- Carries one corner of a drone's liquid tank on a landing leg.
- Datum: the leg's axis, at the height of the tank bolt.
- Leg: thin aluminium tube, 20 mm outside. The hanger slides on from its end.
- Bolt: M6 by 65 mm, square to the leg and right through it. It is tightened to 4 N·m, about 3.3 kN, which must not crush the tube.
- Tank side: a metal boss with a flat face 15 mm across, 27.9 mm from the leg's axis.
- The tank's thread begins 41.9 mm from the axis and is 11 mm deep; the bolt should enter at least 7 mm.
- Load: up to 116 N, mostly along the leg, in a hard landing.
- Pesticide and water.
- 1,000 a year.

The bolt's 3.3 kN would flatten a thin tube, so a closed ring round the leg takes it instead. The ring's wall is 4.3 mm. Over 22 mm of length its two sides carry that force at about 17 MPa, before bending.

On the tank side a stub 13 mm wide runs out to the boss, 27.9 mm from the axis. On the other side a flat pad 15.5 mm out seats the bolt's head. From there 65 mm of bolt enters the tank's thread by 7.6 mm.

Ring, stub and pad are one constant section, so I saw 22 mm lengths from a 6063-T6 extrusion and drill one 7 mm hole. The bore is 20.4 mm, so the hanger slides along the leg to its place. Anodising keeps off the pesticide.

CAD program (build123d, mm):

```python
"""Tank hanger."""

import math
from build123d import *

def cos(angle):
    return math.cos(math.radians(angle))


def tan(angle):
    return math.tan(math.radians(angle))


LEG_LEAN = 22
LEG_D = 20
SKID_Y = 315
SKID_Z = 15
TANK_BELT = 262
TANK_HALF = 170
HANGER_L = 22
HANGER_W = 13
HANGER_WALL = 4.5
HANGER_PAD = 15.5
HANGER_PLAY = 0.4
TANK_BOSS_H = 14
TANK_BOLT_HOLE = 7
TANK_GAP = (SKID_Y - (TANK_BELT - SKID_Z) * tan(LEG_LEAN) - TANK_HALF) * cos(LEG_LEAN)


def rod(diameter, start, end, mode=Mode.ADD):
    """A round feature from one point to another, on the part that is being built."""
    run = Vector(end) - Vector(start)
    add(Solid.make_cylinder(diameter / 2, run.length, Plane(start, z_dir=run)), mode=mode)


def bore(diameter, start, end):
    rod(diameter, start, end, Mode.SUBTRACT)


def tank_hanger_section():
    """A ring on the leg, with a pad for the bolt's head and a stub out to the tank."""
    stub = TANK_GAP - TANK_BOSS_H
    with BuildSketch() as sketch:
        Circle(LEG_D / 2 + HANGER_WALL)
        with Locations((0, -stub)):
            Rectangle(HANGER_W, stub + HANGER_PAD, align=(Align.CENTER, Align.MIN))
        fillet([v for v in sketch.vertices() if abs(math.hypot(v.X, v.Y) - LEG_D / 2 - HANGER_WALL) < 0.01 and abs(v.Y) > 1], 2)
        Circle((LEG_D + HANGER_PLAY) / 2, mode=Mode.SUBTRACT)
    return sketch.sketch


with BuildPart() as piece:
    extrude(tank_hanger_section(), HANGER_L / 2, both=True)
    bore(TANK_BOLT_HOLE, (0, -TANK_GAP, 0), (0, TANK_GAP, 0))

result = piece.part
```
